A stopcock's white acetal handle has an open core hole in its top. This part closes the hole and shows the line type by colour.

1. The hole, by depth below the handle's top face: Ø5.1 mm at the mouth, narrowing to Ø4.5 ±0.02 mm at 2.5 mm; straight to 5.1 mm; then a cone down to Ø3.86 mm at 5.9 mm. A narrower hole continues below.
2. It goes in from above in one straight push, finds its own depth, and stays in for the life of the product without glue.
3. It must not stand above the top face.
4. No fluid or line pressure reaches it. It meets brief alcohol wipes, ethylene oxide and 5 to 40 °C.
5. Colour changes from batch to batch, within 2,000,000 pieces a year.

The fit has to hold by itself, so diameter matters most. Polycarbonate suits it: it shrinks little in the mould, takes any colour, and is squeezed rather than stretched by the hole, which helps it bear alcohol wipes. Injection moulding makes it in one straight pull.

The outside is Ø4.56 mm. With ±0.02 mm on both pieces, the press is 0.02 to 0.10 mm, along 2.6 mm of straight wall. Below that, a lead-in 0.8 mm long and 0.35 mm a side starts the push, then seats on the hole's cone and sets the depth. At 3.4 mm long, the top ends 2.5 mm below the handle's face.

A solid slug this thick would sink as it cooled, so the piece is a cup with an end and walls of about 1.3 mm. The closed end faces out and shows the colour. The open rim faces down, where it hides the gate mark.

CAD program (CadQuery, mm):

```python
"""Insert, as it sits in the handle: Z points up, and Z = 0 is the open rim, 5.9 mm below the handle's top face."""

from math import radians, tan
import cadquery as cq

EDGE_R = 0.25
DRAFT = 1
WELL_D = 4.5
INSERT_LONG, INSERT_PRESS, INSERT_WALL, INSERT_LEAD, INSERT_EASE = 3.4, 0.06, 1.3, 0.8, 0.35
INSERT_D = WELL_D + INSERT_PRESS
LEAN = tan(radians(DRAFT))

r, hollow = INSERT_D / 2, INSERT_LONG - INSERT_WALL

result = (
    cq.Workplane("XZ")
    .polyline([
        (r - INSERT_WALL, 0),
        (r - INSERT_EASE, 0),
        (r, INSERT_LEAD),
        (r, INSERT_LONG),
        (0, INSERT_LONG),
        (0, hollow),
        (r - INSERT_WALL - hollow * LEAN, hollow),
    ])
    .close()
    .revolve(360, (0, 0, 0), (0, 1, 0))
    .edges(cq.selectors.RadiusNthSelector(0))
    .fillet(EDGE_R)
)
```
